The hands of a display figure can be turned by staff and then locked, and this part is the bearing in the forearm, six a year. It is glued into a printed nylon arm, in a hole of 18.6 mm diameter and 26 mm depth that opens at the wrist, and receives a steel pin of 9.95 mm with a locking groove centred 14 mm above the opening; a 4.5 mm hole from the back of the arm gives access at that height for an M4 set screw. Someone pulling at the fingertips, 150 mm below the opening, can apply about 100 N.

Nylon alone would wear round the pin and wouldn't hold a set screw's thread for long, so the arm gets a steel sleeve. It is 18 mm outside, 26 mm long and reamed to 10 mm, which lets the pin turn by hand with 0.05 mm of clearance.

About the sleeve's middle, the pull gives 100 N x 0.163 m = 16.3 N m. Spread over the sleeve's length, the peak pressure on the nylon is 6 x 16,300 / (18 x 26²) = 8 MPa, which PA12 bears easily. The 0.3 mm gap all round is for adhesive.

The 4 mm wall gives the M4 thread almost six turns. The threaded hole sits 14 mm from the open end, on the groove, and faces the access hole.

Free-cutting steel turns and taps quickly, and blackening is enough indoors. Both ends are chamfered 0.5 mm inside and outside, to lead in the pin and the sleeve itself. The part is symmetrical except for the threaded hole, which is tapped in a jig.

The part in CadQuery (millimetres):

```python
"""Wrist socket."""

import cadquery as cq

SOCKET_D = 18
SOCKET_L = 26
PIN_D = 10
PIN_GROOVE_Z = 14
LEAD_IN = 0.5


def turned(profile):
    """A round piece, from the (diameter, z) corners of its half section."""
    return (
        cq.Workplane("XZ")
        .polyline([(d / 2, z) for d, z in profile])
        .close()
        .revolve(360, (0, 0, 0), (0, 1, 0))
    )


def sleeve_profile(outside, bore, length, c=LEAD_IN):
    return [(bore + 2 * c, 0), (outside - 2 * c, 0), (outside, c), (outside, length - c), (outside - 2 * c, length), (bore + 2 * c, length), (bore, length - c), (bore, c)]


socket = turned(sleeve_profile(SOCKET_D, PIN_D, SOCKET_L)).cut(
    cq.Workplane("YZ", origin=(0, 0, PIN_GROOVE_Z)).circle(2).extrude(SOCKET_D)
)

result = socket
```
